Close the lower end of a small air cylinder in a gripper, and let its rod through. Heights are from the face of the housing below, which this part rests on.

- Cylinder: bore 32 mm, with a recess at its mouth 36.2 across and 2 deep, level with the housing's face.
- Rod: 9.96 mm, moving 1.8 mm each way. Its O-ring sits in a groove 2 wide in the rod, 3.5 mm up at mid-travel, and seals against this part.
- Spring: 20 outside, 14.5 long at mid-travel, between this part and the piston, whose underside is then 21.5 up.
- Piston's hub: 13 across, round the rod inside the spring. Its end is 8.8 up at mid-travel, and lands on this part at the bottom of the stroke.
- Seal to the bore: the stock O-ring, 28 x 2.

Air at 6 bar and the spring press it down with up to 550 N. The rod makes a stroke every few seconds. Twenty a year.

Spring and piston leave 21.5 - 14.5 = 7 mm of height, and the rod's ring needs nearly all of it. With the stroke, its groove sweeps from 0.7 to 6.3 mm. The bore is smooth up to 6.5, where a 0.5 mm chamfer leads the ring in. The hub comes down to 8.8 - 1.8 = 7 mm too. The chamfer is 11 mm across at the top, which leaves the hub a ring 1 mm wide to land on: 38 mm², or 13 MPa under the 482 N of air on the piston, which is little for the aluminium.

The flange is turned from 6061 aluminium. Outside, groove and reamed 10 mm bore are cut in one chucking, so they run true to each other. It is then hard anodised, 0.03 mm thick. Half of that layer grows outward, and would take 0.03 of the 0.04 mm of play at the rod and in the cylinder. So all sizes here and in the program are those after anodising: the bore is reamed to 10.03 mm, and the body turned to 31.93.

A rim 36 across and 2 thick fits the recess and is trapped by the housing, so it needs no screws. Above it the body is 31.96 mm, a close fit in the cylinder. The groove's root is 28.6, which leaves 1.7 mm for the 2 mm ring, a squeeze of 15 %.

CAD program (CadQuery, mm):

```python
"""Sealing flange. The housing's face, from which heights are measured, is at z = -44."""

import cadquery as cq

BODY_Z = -44
BORE_D = 32
ROD_D = 10
GLAND_Z = -37
GLAND_RIM_D = 36
GLAND_RIM_T = 2

GLAND_RING_Z = GLAND_Z - 2.6


def groove(outer, root, z, wide):
    return [(outer, z - wide / 2), (root, z - wide / 2), (root, z + wide / 2), (outer, z + wide / 2)]


r, rim = BORE_D / 2 - 0.02, BODY_Z + GLAND_RIM_T

result = (
    cq.Workplane("XZ")
    .polyline([
        (ROD_D / 2, BODY_Z),
        (GLAND_RIM_D / 2, BODY_Z),
        (GLAND_RIM_D / 2, rim),
        (r, rim),
        *groove(r, 14.3, GLAND_RING_Z, 2.6),
        (r, GLAND_Z - 0.4),
        (r - 0.4, GLAND_Z),
        (ROD_D / 2, GLAND_Z),
    ])
    .close()
    .revolve(360, (0, 0), (0, 1))
    .faces(">Z")
    .edges(cq.selectors.RadiusNthSelector(0))
    .chamfer(0.5)  # for the rod's ring
)
```
